- Couples a pump shaft to its impeller in one sense of rotation, anticlockwise seen from the impeller, and leaves the impeller free in the other, with no outside control.
- Datum: centre of a cross pin, 2.5 mm thick and 14 mm long, fixed through the 6.5 mm shaft. From 6.6 mm in, the shaft thickens to 7.9 mm. "Out" is toward the impeller.
- The impeller has three jaws, 2.4 mm high, between 5.8 and 8.2 mm radius, with one square face each. Their tips are 6.9 mm out, their roots 9.3 mm. Within them the flange of the impeller's bush, 11 mm across, begins 8.3 mm out.
- A seal housing ends 9.5 mm in. Round the shaft a space 48 mm across is free.
- 0.55 N m at peak, 3,000 rpm, reversing every few minutes.
- Fully under water, 10 to 40 °C.
- 40,000 a year.

The water itself can tell the dog which way the shaft turns. Two paddles reach to 12 mm radius and drag in it, so the dog lags behind the shaft. The cross pin runs in two slanted slots, which turn 30° of lag into 3 mm of travel: outward in one sense, inward in the other. No spring is needed, and nothing ratchets.

Drawn in, its jaws end 0.8 mm short of the impeller's. Pushed out, they overlap by 2.2 mm and stop 0.2 mm before its face. Three jaws at 7 mm mean radius share 550 / 7 = 79 N, about 5 MPa on each face. PBT-GF30 carries that and keeps its size in water.

The bore is 6.8 mm, loose enough to slide on the shaft. The slots flare outward, so the pin bears at its tips, where the lever is longest. A 2 mm flange, 17 mm across, backs the jaws. Mould splits form the slots and paddles round a core pin.

The part in CadQuery (millimetres):

```python
"""Clutch dog. The water holds its paddles back, so that the cross pin screws it out into the impeller's jaws in one direction, and in the other draws it clear and keeps it there. z runs out along the shaft; the dog is shown drawn in, with the cross pin's centre at z = 121.6."""

import math
import cadquery as cq

DOG_SEAT = 6.5
DOG_AT, DOG_D, DOG_FLANGE, PADDLE_R, PADDLE_T, CROSS_PIN_AT, CROSS_PIN_D = 115, 14, 2, 12, 1.6, 121.6, 2.5
JAW_AT = 125.3
JAW_H = 2.4
HUB_R = 8.5
CLUTCH_LIFT = 3
CLUTCH_TURN = 30
LINER_FLANGE_D = 11


def tan(degrees):
    return math.tan(math.radians(degrees))


def jaw():
    """A jaw with a square driving face and a ramp."""
    tip, inner, outer = JAW_AT + JAW_H, LINER_FLANGE_D / 2 + 0.3, HUB_R - 0.3
    ring = cq.Workplane("XY", origin=(0, 0, JAW_AT - 3)).circle(outer).circle(inner).extrude(6)
    return (
        cq.Workplane("YZ", origin=(2, 0, 0))
        .polyline([(0, JAW_AT), (0, tip), (-2, tip), (-4.5, JAW_AT)])
        .close()
        .extrude(7)
        .intersect(ring)
    )


def dog_slot():
    """The slanted slot for one end of the cross pin. It flares outward, so that the pin's tip carries the torque."""
    r, half, turn, out = CROSS_PIN_D / 2 + 0.15, CLUTCH_LIFT / 2, CLUTCH_TURN / 2, DOG_D / 2 + 0.5
    slant = DOG_SEAT * tan(turn)

    def ring(x, reach):
        return (
            cq.Workplane("YZ", origin=(x, 0, CROSS_PIN_AT - half))
            .polyline([(-reach, half), (slant - reach, -half), (reach, -half), (reach - slant, half)])
            .close()
            .offset2D(r)
            .val()
        )

    return cq.Workplane(obj=cq.Solid.makeLoft([ring(2.5, slant / 2 + 0.05), ring(out, out * tan(turn) - 0.15)], True))


def dog_bore():
    bore = DOG_SEAT / 2 + 0.15
    return [(bore, JAW_AT), (bore + 0.1, DOG_AT + 0.4), (bore + 0.5, DOG_AT)]


under = JAW_AT - DOG_FLANGE
dog = (
    cq.Workplane("XZ")
    .polyline([(DOG_D / 2, DOG_AT), (DOG_D / 2, under), (HUB_R, under), (HUB_R, JAW_AT), *dog_bore()])
    .close()
    .revolve(360, (0, 0, 0), (0, 1, 0))
)

root = DOG_D / 2 - 1
paddle = cq.Workplane("XY", origin=(0, root, DOG_AT)).box(
    PADDLE_T, PADDLE_R - root, under - DOG_AT, centered=(True, False, False)
)
slot = dog_slot()
for turn in (0, 180):
    dog = dog.union(paddle.rotate((0, 0, 0), (0, 0, 1), turn))
    dog = dog.cut(slot.rotate((0, 0, 0), (0, 0, 1), turn))

for turn in (0, 120, 240):
    dog = dog.union(jaw().rotate((0, 0, 0), (0, 0, 1), turn))

result = dog
```
